Design the bearing for the door handle of a laboratory oven. It guides the handle's spindle through the door and limits its turn to 90°.

The datum is the door's outer face on the spindle's axis. The skin is 1.5 mm steel, with a 20.4 mm hole that has two upright flats 18.3 mm apart. The spindle is 9.94 mm across. A cross pin, 3 mm thick and 16 mm long, goes through it with its axis 27.5 mm behind the datum. The pin stands upright with the handle hanging down. Seen from the front, the handle opens counterclockwise. A spring washer of 18 mm in front of the bush pulls the spindle forward with 70 N, and the bush must hold the pin against that.

The handle's hub turns 2.6 mm in front of the datum. The cam on the spindle begins 41 mm behind it. A user may lean on the stop with 30 N at 110 mm. The handle is turned about ten times a day. The bush is in view and must come out for service. 1,200 a year.

Bearing, stop and visible collar go into one turned piece. Free-cutting brass runs well against a steel spindle without oil; nickel plating suits the part in view.

A 25 mm rose, 2 mm thick, covers the hole and carries the spring washer. Behind it an M20 x 1.5 thread takes a nut inside the door. Two flats 18 mm apart fit the hole's, so stop loads cannot turn the bush.

The sleeve runs back to 30 mm. Together with the rose that gives about 28 mm of full bore, nearly three times the spindle's diameter, which keeps the cam from tilting.

Two opposite quarters, 4 mm deep, are milled from the rear end. The pin swings in them through 90°, and their floors hold it against the spring. Leaning on the stop gives 3.3 N m, so 3,300 / 13 = 254 N on each pin end. The round pin meets the flat wall along a line only 3 mm long, so it presses with 85 N/mm. By Hertz's formula that peaks near 1,150 MPa, so the brass yields there and the pin beds in. At a yield of about 300 MPa, a groove 85 / 300 = 0.28 mm wide carries the load. It is less than 0.01 mm deep, so the stop holds.

CAD program (FreeCAD, mm):

```python
"""Latch bush. The rose shows under the handle. Flats hold it in the door; the ends of the spindle's cross pin swing in two quarters cut from its end."""

import math
import FreeCAD as App
import Part
from FreeCAD import Vector

PITCH = {4: 0.7, 5: 0.8, 6: 1, 8: 1.25, 10: 1, 12: 1, 14: 1.5, 16: 1.5, 18: 1, 20: 1.5}  # ISO 261: coarse to M8, fine above
DOOR_D = 30
ROSE_D = 25
ROSE_T = 2
SPINDLE_D = 10
LATCH_THREAD, LATCH_FLATS, LATCH_SLEEVE_D = (20, -15, -1.2), 18, 17.6
STOP_PIN_D = 3
STOP_SECTOR = 4


def section(points):
    """A closed outline; on XZ it is the (radius, z) profile of a turned piece."""
    outline = [Vector(x, 0, z) for x, z in points]
    return Part.Face(Part.makePolygon(outline + outline[:1]))


def male_thread(d, tip, shoulder):
    """The outer profile of a metric thread, from its chamfered tip to the relief (DIN 76, short) at its shoulder."""
    r, way = d / 2, math.copysign(1, shoulder - tip)
    deep, wide = round(0.8 * PITCH[d], 1), round(2.4 * PITCH[d], 1)
    return [(r - deep, tip), (r, tip + way * deep), (r, shoulder - way * wide), (r - deep, shoulder - way * (wide - deep)), (r - deep, shoulder)]


def flats(across, end, shoulder):
    """What the cutter takes from both sides of a shaft along z."""
    cuts = [
        Part.makeBox(across, 4 * across, abs(end - shoulder), Vector(x, -2 * across, min(end, shoulder)))
        for x in (-1.5 * across, across / 2)
    ]
    return Part.makeCompound(cuts)


(size, _, collar), bore, sleeve = LATCH_THREAD, SPINDLE_D / 2, LATCH_SLEEVE_D / 2
rose = [(ROSE_D / 2, 0), (ROSE_D / 2, ROSE_T - 0.8), (ROSE_D / 2 - 0.8, ROSE_T), (bore + 0.2, ROSE_T), (bore, ROSE_T - 0.2)]
shank = [(bore, -DOOR_D), (sleeve - 0.3, -DOOR_D), (sleeve, 0.3 - DOOR_D), *male_thread(*LATCH_THREAD), (size / 2, collar), (size / 2, 0)]
bush = section(rose + shank).revolve(Vector(0, 0, 0), Vector(0, 0, 1), 360)
bush = bush.cut(flats(LATCH_FLATS, -DOOR_D, 0))
sector = Part.makeBox(ROSE_D, ROSE_D, STOP_SECTOR, Vector(-STOP_PIN_D / 2, STOP_PIN_D / 2 - ROSE_D, -DOOR_D))
for angle in (0, 180):
    bush = bush.cut(sector.rotated(Vector(0, 0, 0), Vector(0, 0, 1), angle))

result = bush.removeSplitter()
Part.show(result)
```
